In a drone's 50 V supply, one conductor takes the current from a contactor to four motor fuses that stand in a row.

- Datum: the contactor's M5 terminal, in plan.
- Fuse terminals, M5: (10, 23), (10, 41), (10, 59) and (10, 77) mm. All five seats are level.
- The fuses lie on top of the conductor. Their other ends rest on cable lugs 2.5 mm thick at the same level.
- The fuse bodies reach to x = 2 and dip 2 mm below their tabs.
- The contactor's other pole carries a bar whose end comes to x = -12.
- Current: 140 A steady and 220 A in short peaks, all entering at the contactor.
- Inside a closed hull, with vibration. 150 a year.

All the seats are level, so a flat bar does the job without a bend. I cut it by laser from copper sheet and tumble the edges.

The thickness is 2.5 mm, the same as the lugs under the fuses' far ends, so the fuses lie flat and their tabs aren't strained. The width is 14 mm. The long run's edge then stands at x = 3, 1 mm clear of the fuse bodies that dip beside it, and the end at the contactor keeps 5 mm from the other pole's bar.

The bar goes diagonally from the contactor to (10, 10), then straight along the fuses. The tightest section is at the first 5.5 mm hole: 8.5 × 2.5 = 21 mm², or 6.6 A/mm² steady and about 10 in peaks. Over its 81 mm length the loss stays below 1 W at 140 A.

The part in CadQuery (millimetres):

```python
"""Plus bar. The brief's datum, the contactor's terminal, lies at (133, -50) here; the bar's underside is z = 0."""

import cadquery as cq

BAR_COPPER_T = 2.5
CONTACTOR_POLES = [(114, -50), (133, -50)]
FUSE_X, FUSE_PITCH, FUSE_Y = 128, 30, (-27, -9, 9, 27)  # MIDI fuses, M5 at 30 centres
FUSE_IN = [(FUSE_X + FUSE_PITCH / 2, y) for y in FUSE_Y]
BUSBAR_W = 14
CLEAR = {3: 3.4, 4: 4.5, 5: 5.5}  # clearance holes


def busbar(runs, holes):
    """A flat copper bar along runs between terminals."""
    bar = cq.Workplane("XY")
    for start, end in runs:
        run = cq.Vector(end) - cq.Vector(start)
        middle = cq.Vector(start) + run * 0.5
        bar = bar.union(
            cq.Workplane(cq.Plane(origin=middle, xDir=run, normal=(0, 0, 1)))
            .slot2D(run.Length + BUSBAR_W, BUSBAR_W)
            .extrude(BAR_COPPER_T)
        )
    return bar.cut(cq.Workplane("XY").pushPoints(holes).circle(CLEAR[5] / 2).extrude(BAR_COPPER_T))


knee = (FUSE_IN[0][0], FUSE_IN[0][1] - 13)

result = busbar([(CONTACTOR_POLES[1], knee), (knee, FUSE_IN[-1])], [CONTACTOR_POLES[1], *FUSE_IN])
```
